Design the sheet that makes up a stepper motor's stator, a 76 mm stack with eight wound poles. Positions are from the shaft's axis.

The rotor inside is 34.86 mm across with 50 teeth and needs 0.07 mm of air all round. Each pole carries a coil 5.04 mm deep along the pole and 3.6 mm thick on either side, over 0.3 mm of lining. It is wound in place by a needle that needs 2.15 mm to pass. M3 tie screws run through the stack at ±15.8, ±25.4 mm. Bracket screws with 8.5 mm heads slide past outside, at ±23.57, ±23.57 mm. The body must stay within a 65 mm square. The field alternates at up to 333 Hz. The sheets must hold together as a stack before winding, and their uneven thickness must not tilt its ends. That takes about 15 million sheets a year.

At 333 Hz solid iron would heat up, so the sheet is 0.5 mm insulated silicon steel, M400-50A, punched in a progressive die. The bore is 35 mm, honed to size in the finished stack.

Each pole is 6 mm wide and ends in an 11.3 mm shoe with six teeth. They stand 7° apart, a little closer than the rotor's 7.2°, which leaves a 2.24 mm mouth between shoes for the needle. The slot reaches from 19.3 to 25.5 mm, enough for coil and lining. Outside it the yoke is 2.7 mm thick at the flat sides.

The outline is a 56.4 mm square with corners hollowed to 19.1 mm for the bracket screws. There are eight tie holes of 3.3 mm, though only four are used, so that sheets can be stacked turned by 90° and their thickness errors even out. Four dimples, 2 mm across, sit at the roots of the diagonal poles; each peg presses into the next sheet's pit with 0.02 mm of grip. The sheet at the end to which the pegs point is a separate part, punched first and pierced right through at the dimples, so that no pegs stand out of the stack or lock it to the one before it in the die.

The part in FreeCAD (millimetres):

```python
"""Stator lamination."""

import math
import FreeCAD as App
import Part
from FreeCAD import Vector

FRAME = 56.4
HOLLOW, HOLLOW_R, SHOULDER_R = 19.1, 4.4, 2.5  # corner hollows, for M5 cap heads: wall from the axis, inner and outer radius
RIB_AT, RIB_W, RIB_H = 10.6, 2.6, 0.25
TIE_X, TIE_Y = 15.8, 25.4
TIE_CLEAR = 3.3
SHEET = 0.5
POLES = 8
POLE_TEETH = 6
STATOR_PITCH = 7  # degrees between a pole's teeth: closer than the rotor's, so that the winding needle passes between the shoes
BORE = 35
GAP_W, GAP_DEPTH = 1.25, 0.95  # between teeth
POLE_W, SHOE_W, SHOE_BACK, YOKE = 6, 11.3, 19.3, 25.5  # the last two from the axis
PUNCH_R = 0.4
DIMPLE_D, DIMPLE_H, DIMPLE_GRIP = 2, 0.25, 0.02  # interlocks
STATOR_DIMPLES = 25.5
POLE_PITCH = 360 / POLES
TIES = [(x * TIE_X, y * TIE_Y) for x in (-1, 1) for y in (-1, 1)]
GAP_ANGLES = [p * POLE_PITCH + (g + 1 - POLE_TEETH / 2) * STATOR_PITCH for p in range(POLES) for g in range(POLE_TEETH - 1)]
ORIGIN, Z = Vector(0, 0, 0), Vector(0, 0, 1)


def plate(length, width):
    return Part.makeBox(length, width, SHEET, Vector(-length / 2, -width / 2, 0))


def prism(points):
    wire = Part.makePolygon([Vector(x, y, 0) for x, y in points + points[:1]])
    return Part.Face(wire).extrude(Vector(0, 0, SHEET))


def discs(points, diameter, height, z=0):
    return Part.makeCompound([Part.makeCylinder(diameter / 2, height, Vector(x, y, z)) for x, y in points])


def upright_edges(shape):
    return [e for e in shape.Edges if e.BoundBox.ZLength > SHEET / 2]


def body_outline(size):
    """The square with hollow corners."""
    across = plate(size, 2 * HOLLOW)
    across = across.makeFillet(SHOULDER_R, upright_edges(across))
    along = plate(2 * HOLLOW, size)
    along = along.makeFillet(SHOULDER_R, upright_edges(along))
    reach = HOLLOW + 1
    body = across.fuse(along).removeSplitter()
    corners = [
        e for e in upright_edges(body)
        if abs(e.CenterOfMass.x) < reach and abs(e.CenterOfMass.y) < reach
    ]
    return body.makeFillet(HOLLOW_R, corners)


def stator_outline():
    outline = body_outline(FRAME)
    foot, top = RIB_W / 2 + RIB_H, RIB_W / 2 - RIB_H
    ribs = []
    for y in (-RIB_AT, RIB_AT):
        rib = prism([
            (FRAME / 2 - RIB_H, y - foot),
            (FRAME / 2 + RIB_H, y - top),
            (FRAME / 2 + RIB_H, y + top),
            (FRAME / 2 - RIB_H, y + foot),
        ])
        for side in range(4):
            ribs.append(rib.rotated(ORIGIN, Z, side * 90))
    return outline.fuse(ribs).removeSplitter()


def octagon(flat):
    """An octagon whose sides lie square to the poles, `flat` from the axis."""
    radius = flat / math.cos(math.pi / POLES)
    angles = [math.radians((i + 0.5) * POLE_PITCH) for i in range(POLES)]
    return prism([(radius * math.cos(a), radius * math.sin(a)) for a in angles])


def tooth_gap():
    """The gap at angle 0, open to the bore and round at its bottom."""
    start, end, half = BORE / 2 - GAP_DEPTH, BORE / 2 + GAP_DEPTH - GAP_W / 2, GAP_W / 2
    a, b = Vector(start, -half, 0), Vector(end, -half, 0)
    c, d = Vector(end, half, 0), Vector(start, half, 0)
    wire = Part.Wire([
        Part.LineSegment(a, b).toShape(),
        Part.Arc(b, Vector(end + half, 0, 0), c).toShape(),
        Part.LineSegment(c, d).toShape(),
        Part.LineSegment(d, a).toShape(),
    ])
    return Part.Face(wire).extrude(Vector(0, 0, SHEET))


def stator_sheet():
    opening = octagon(YOKE)
    pole = plate(2 * YOKE, POLE_W).fuse(plate(2 * SHOE_BACK, SHOE_W)).removeSplitter()
    for p in range(POLES // 2):
        opening = opening.cut(pole.rotated(ORIGIN, Z, p * POLE_PITCH))
    opening = opening.removeSplitter()
    opening = opening.makeFillet(PUNCH_R, [
        e for e in upright_edges(opening)
        if math.hypot(e.CenterOfMass.x, e.CenterOfMass.y) > SHOE_BACK
    ])

    bore = Part.makeCylinder(BORE / 2, SHEET)
    gap = tooth_gap()
    gaps = Part.makeCompound([gap.rotated(ORIGIN, Z, a) for a in GAP_ANGLES])
    ties = discs(TIES + [(y, x) for x, y in TIES], TIE_CLEAR, SHEET)  # eight holes, so that a sheet fits turned by 90 degrees
    return stator_outline().cut(opening).cut(bore).cut(gaps).cut(ties)


dimple_points = [
    (STATOR_DIMPLES * math.cos(math.radians(a)), STATOR_DIMPLES * math.sin(math.radians(a)))
    for a in (45, 135, 225, 315)
]
dimples = discs(dimple_points, DIMPLE_D, DIMPLE_H)
bumps = discs(dimple_points, DIMPLE_D + DIMPLE_GRIP, DIMPLE_H, SHEET)

result = stator_sheet().cut(dimples).fuse(bumps.Solids).removeSplitter()
Part.show(result)
```
